Four studs on two sliding rods lock a cabinet door. Each slides 15.7 mm into a fork on the frame and holds the door against wind suction and its seal, together 400 N outward.

Datum is the face of the rod. The rod is 6 mm thick, of 17-4PH, with a 6 mm hole for the stud, and is hardened by ageing after welding. With the door locked, the fork's far face is 11 mm from the datum. The fork is 2.5 mm thick and its slot is 7 mm wide. Its tips slope toward the rod, by 4.5 mm, to catch a door that isn't fully home; the slope begins at the locked stud's axis and is 8 mm long, and at its end the fork's near face comes within 4.3 mm of the rod. Behind the fork 12 mm are free.

The stud works outdoors and unlubricated. 2000 a year.

The load is a straight pull, so the stud is a mushroom: a head behind the fork, and a neck in its slot.

The neck is 6 mm thick, with 0.5 mm of play a side in the slot. The locked fork is flat on only one side of the stud's axis, so the pull can act up to 5 mm off it, at the edge of the head's flat. 400 N then stress the neck to 14 MPa by tension and 94 MPa by bending, together 108 MPa; aged 17-4PH yields only above 700 MPa. The head is 12 × 3 mm and its underside lies 11 mm above the rod, where the locked fork bears. A 1 mm chamfer under its rim lets it ride up the fork's sloping tips instead of butting against them. It leaves a flat 10 mm wide, which overlaps the slot by 1.5 mm on each side.

At the root, a collar of 10 × 2 mm sits on the rod and sets the height. It stays 2.3 mm clear of the fork's tips. A 5.9 mm stub fills the rod's hole to its far face, ready for welding.

It is turned from 17-4PH, like the rod, so that both can be aged together after welding.

The part in OpenSCAD (millimetres):

```openscad
// Lock stud. A mushroom that slides behind the keeper's fork; its collar lies on the rod at z = 0.

$fn = 96;

CHAMFER = 0.5;
ROD_Y = 11;
ROD_T = 6;
STUD_STUB = 5.9;
STUD_COLLAR = 10;
STUD_NECK = 6;
STUD_HEAD = 12;
STUD_COLLAR_H = 2;
STUD_HEAD_H = 3;
KEEPER_Y = 28;

neck = KEEPER_Y - ROD_Y - ROD_T;

module stud() {
    top = neck + STUD_HEAD_H;
    head_chamfer = (STUD_HEAD - STUD_COLLAR) / 2;

    rotate_extrude()
        polygon([
            // stub
            [0, -ROD_T],
            [STUD_STUB / 2, -ROD_T],
            [STUD_STUB / 2, 0],
            // collar
            [STUD_COLLAR / 2, 0],
            [STUD_COLLAR / 2, STUD_COLLAR_H],
            // neck
            [STUD_NECK / 2, STUD_COLLAR_H],
            [STUD_NECK / 2, neck],
            // head
            [STUD_HEAD / 2 - head_chamfer, neck],
            [STUD_HEAD / 2, neck + head_chamfer],
            [STUD_HEAD / 2, top - CHAMFER],
            [STUD_HEAD / 2 - CHAMFER, top],
            [0, top]
        ]);
}

stud();
```
